Where a robot's cable bundle leaves for a moving loop, it has to be held so that the loop's pull doesn't travel along it. This part does that on the turret, the upper arm and the elbow.

- The bundle is 22 mm across and wears a slit rubber sleeve, 25.5 mm outside and 14 mm long.
- It lies on a flat pad with two M5 threads, 44 mm apart and centred on the bundle. The screw heads are 8.5 mm across.
- Grip the sleeve firmly without cutting it or crushing the leads.
- A fitter must be able to lay the bundle first and fit the part over it.
- Indoors, with welding fumes and spatter.
- Three per robot, 4,500 a year.

A saddle goes over a bundle that is already in place, which a closed ring can't. Its inside is 24 mm wide and 24 mm high, so it squeezes the 25.5 mm sleeve by 1.5 mm each way. The feet meet the pad before the leads are crushed, however hard the screws are turned.

It is 1.5 mm DC01 sheet, 14 mm wide to match the sleeve. The bends have a 1.5 mm inside radius, one sheet thickness. The 5.5 mm holes sit 44 mm apart, and the screw heads clear the foot bends by 2.7 mm. The feet run 8 mm past the hole centres.

At 4,500 a year the strip is laser-cut, and all four bends are made on a multi-slide. Zinc plating keeps off rust.

CAD program (build123d, mm):

```python
"""Cable clamp."""

from types import SimpleNamespace as Sizes
from build123d import *

X, Y, Z = Vector(1, 0, 0), Vector(0, 1, 0), Vector(0, 0, 1)
CLAMP_PITCH, CLAMP_ROOM, CLAMP_T, CLAMP_W = 44, (24, 24), 1.5, 14
CLEAR = {3: 3.4, 4: 4.5, 5: 5.5, 6: 6.6, 8: 9, 10: 11, 12: 13.5}


def facing(at, out, x=None):
    """The plane through a point that looks toward out."""
    return Plane(Vector(at), x_dir=x or (Y if abs(out.X) > 0.9 else X), z_dir=out)


def spun(profile, at=(0, 0, 0), way=Z):
    """The body of revolution of (radius, height) points."""
    return Solid.revolve(Face(Wire.make_polygon([(r, 0, h) for r, h in profile])), 360, Axis.Z).moved(facing(at, way).location)


def note(p, kind, **sizes):
    """Keeps a machined feature's sizes with the piece, for its programs."""
    p.features = [*getattr(p, "features", []), Sizes(kind=kind, **sizes)]


def sink(p, kind, points, way, profile, **sizes):
    add([spun([(0, 0), *profile], at, way) for at in points], mode=Mode.SUBTRACT)
    note(p, kind, points=[tuple(Vector(at)) for at in points], way=tuple(way), **sizes)


def drill(p, points, way, d, depth, blind=False):
    sink(p, "drill", points, way, [(d / 2, 0), (d / 2, depth), (0, depth + 0.3 * d * blind)], d=d, depth=depth, blind=blind)


def folded(points, thickness, radius):
    """The section of a strip that is bent along points of its middle line."""
    with BuildSketch() as s:
        with BuildLine():
            FilletPolyline(*points, radius=radius + thickness / 2)
        trace(line_width=thickness)
    return s.sketch


def clamp_line():
    half, top, reach = (CLAMP_ROOM[0] + CLAMP_T) / 2, CLAMP_ROOM[1] + CLAMP_T / 2, CLAMP_PITCH / 2 + 8
    return [(-reach, CLAMP_T / 2), (-half, CLAMP_T / 2), (-half, top), (half, top), (half, CLAMP_T / 2), (reach, CLAMP_T / 2)]


with BuildPart() as p:
    extrude(Plane.XZ * folded(clamp_line(), CLAMP_T, CLAMP_T), CLAMP_W / 2, both=True)
    drill(p, [(s * CLAMP_PITCH / 2, 0, 0) for s in (-1, 1)], Z, CLEAR[5], CLAMP_T)

result = p.part
```
